A wall switch needs a see-through cover against casual knocks. Measure from the axis of its two pivot pins: y up, z away from the wall.

- The switch's sides are at x ±44.5 and its face is at z 7.2. Its top edge is 3.7 mm above the pins and its lower edge is 88.3 mm below them. The wall is at z −51.8.
- The pins reach x ±46.1. They are 3.2 mm thick at x ±44.9, level on top and tapered at 50° underneath.
- It must fall shut by its own weight, lift at least 90° with one finger, and then stay up when pushed back 15 mm.
- For that, 45° cones stand at y −2.0, z −14.5; they are 4.2 mm across at x ±45.1 and end at x ±45.6.
- Forced past its stop, it should come off unbroken and snap on again.
- Overall width at most 110 mm.
- Indoors, −10 to +55 °C.
- Quantity: 100,000 a year.

Clear, tough and springy points to polycarbonate, moulded in a polished tool. The cover is a channel 93 mm wide and 15 mm deep with an even 1.6 mm wall. Its cheeks must spread about 1.3 mm each to pass the pins, both at assembly and when the cover is forced.

Each cheek has a 4.2 mm eye that runs into a slot 3.7 mm wide. The cover swings on the eyes. Once lifted, it slides back along the slots until the eyes drop over the cones, whose tapered sides press the cheeks out about 0.3 mm and hold it up. Two mould slides form the slots. A 0.3 mm step thickens each cheek round its eye.

A tab reaches 9.5 mm beyond the lower edge, so a finger can get under it. It narrows from 51 to 35 mm and has a rimmed 3 × 2 mm eye. The cheeks are drafted 1° and the outer corners rounded.

The part in FreeCAD (millimetres):

```python
"""Guard."""

import math

import FreeCAD as App
import Part
from FreeCAD import Vector

RIB = 1.2
DRAFT = 1
GUARD_X = 46.5
GUARD_Y = (-82.5, 6)
GUARD_Z = (-4.5, 10.5)
GUARD_T = 1.6
CHEEK_RAKE, LIFT_TAB, LIFT_TAB_W, EYE, EYE_Y = (3.5, 1.5), 9.5, (51, 35), (3, 2), -88.5
PAD_Y, PAD_T, PIVOT_D = -4.5, 0.3, 4.2
PIN_D = 3.4
SLOT = 15
PIVOT_Y = (PIN_D - PIVOT_D) / 2  # the shut guard hangs by the top of its eyes

(low, high), (rim, face) = GUARD_Y, GUARD_Z
under = face - GUARD_T
reach = GUARD_X + 1
across = Vector(2 * reach, 0, 0)


def prism(points, direction):
    """A closed outline, extruded."""
    return Part.Face(Part.makePolygon(points + points[:1])).extrude(direction)


def channel(inset, radius):
    """A bar with drafted sides and rounded top edges, inset from the guard's outside."""
    bottom, top = GUARD_X - inset, face - inset
    narrow = bottom - (top - rim) * math.tan(math.radians(DRAFT))
    outline = [(-bottom, rim), (bottom, rim), (narrow, top), (-narrow, top)]
    bar = prism([Vector(x, high, z) for x, z in outline], Vector(0, low - high, 0))
    edges = [e for e in bar.Edges if e.BoundBox.ZMin > top - 0.1 and e.BoundBox.YLength > 1]
    return bar.makeFillet(radius, edges)


def guard_slots():
    """The guard swings on the pins in its two eyes. Lifted, it can be pushed back along the slots, onto the cones.
    Pushed down from there, it tips about the pins and runs down shut."""
    pivot, axis = Vector(-reach, PIVOT_Y, 0), Vector(1, 0, 0)
    # Turned so that the seam falls within the slot
    eyes = Part.makeCylinder(PIVOT_D / 2, 2 * reach, pivot, axis).rotated(pivot, axis, 90)
    r = (PIN_D + 0.3) / 2
    end = -(SLOT + PIN_D / 2)
    a, b = Vector(-reach, end + r, -r), Vector(-reach, -r, -r)
    c, d = Vector(-reach, -r, r), Vector(-reach, end + r, r)
    outline = Part.Wire(
        [
            Part.LineSegment(a, b).toShape(),
            Part.Arc(b, Vector(-reach, 0, 0), c).toShape(),
            Part.LineSegment(c, d).toShape(),
            Part.Arc(d, Vector(-reach, end, 0), a).toShape(),
        ]
    )
    slots = Part.Face(outline).extrude(across)
    return eyes.fuse(slots)


# A step thickens each cheek round its eye
pad_x = GUARD_X + PAD_T
lean = (under - rim) * math.tan(math.radians(DRAFT))
pad_front = [(-pad_x, rim), (pad_x, rim), (pad_x - lean, under), (lean - pad_x, under)]
pad_side = [(PAD_Y, rim), (high + 1, rim), (high + 1, under), (PAD_Y + lean, under)]
pads = prism([Vector(x, PAD_Y - 1, z) for x, z in pad_front], Vector(0, high + 3 - PAD_Y, 0)).common(
    prism([Vector(-reach, y, z) for y, z in pad_side], across)
)

# A channel with drafted cheeks
guard = channel(0, GUARD_T).fuse(pads).cut(channel(GUARD_T, 0.6))
guard = guard.cut(guard_slots())

# The cheeks' ends fall back toward the rim
rake, drop = CHEEK_RAKE[0], under - rim
bulge = math.tan((math.atan2(rake, drop) - math.atan2(0.05, 1)) / 2)
arc_middle = Vector(-reach, low + (rake - drop * bulge) / 2, rim + (drop - rake * bulge) / 2)
side_points = [
    Vector(-reach, y, z)
    for y, z in [
        (low + rake, rim),
        (high - CHEEK_RAKE[1], rim),
        (high, under),
        (high, face),
        (low, face),
        (low, under),
    ]
]
side_arc = Part.Arc(side_points[-1], arc_middle, side_points[0]).toShape()
side = Part.Face(Part.Wire(Part.makePolygon(side_points).Edges + [side_arc])).extrude(across)
side = side.makeFillet(
    1, [e for e in side.Edges if e.BoundBox.ZMax < rim + 0.1 and e.BoundBox.XLength > 1]
)
guard = guard.common(side)

# Lift tab, with a rimmed eye for a seal
root, tip = LIFT_TAB_W[0] / 2, LIFT_TAB_W[1] / 2
half_tab = [(root + 5, low + 1), (root + 5, low), (root, low), (tip, low - LIFT_TAB)]
tab_outline = half_tab + [(-x, y) for x, y in reversed(half_tab)]
tab = prism([Vector(x, y, under) for x, y in tab_outline], Vector(0, 0, GUARD_T))
tab = tab.makeFillet(
    3,
    [
        e
        for e in tab.Edges
        if e.BoundBox.ZLength > 1 and tip - 0.1 < abs(e.CenterOfMass.x) < root + 0.1
    ],
)

# The rim narrows downward, with a cone at each corner
rim_r, rim_h = 0.5, 0.6
rim_lean = rim_h * math.tan(math.radians(10))
rim_x, rim_y = EYE[0] / 2 + RIB, EYE[1] / 2 + RIB
core_x, core_y = rim_x - rim_r, rim_y - rim_r
rim_z = under - rim_h
rim_front = [
    (-rim_x, under),
    (rim_x, under),
    (rim_x - rim_lean, rim_z),
    (rim_lean - rim_x, rim_z),
]
rim_side = [
    (-rim_y, under),
    (rim_y, under),
    (rim_y - rim_lean, rim_z),
    (rim_lean - rim_y, rim_z),
]
eye_rim = prism([Vector(x, EYE_Y - core_y, z) for x, z in rim_front], Vector(0, 2 * core_y, 0))
eye_rim = eye_rim.multiFuse(
    [prism([Vector(-core_x, EYE_Y + y, z) for y, z in rim_side], Vector(2 * core_x, 0, 0))]
    + [
        Part.makeCone(rim_r - rim_lean, rim_r, rim_h, Vector(x, EYE_Y + y, rim_z))
        for x in (-core_x, core_x)
        for y in (-core_y, core_y)
    ]
).removeSplitter()

eye = Part.makeBox(
    EYE[0], EYE[1], GUARD_T + 1, Vector(-EYE[0] / 2, EYE_Y - EYE[1] / 2, under - 1)
)
eye = eye.makeFillet(
    0.3, [e for e in eye.Edges if e.BoundBox.XLength < 0.1 and e.BoundBox.YLength < 0.1]
)
guard = guard.fuse(tab).fuse(eye_rim).cut(eye).removeSplitter()

result = guard
Part.show(result)
```
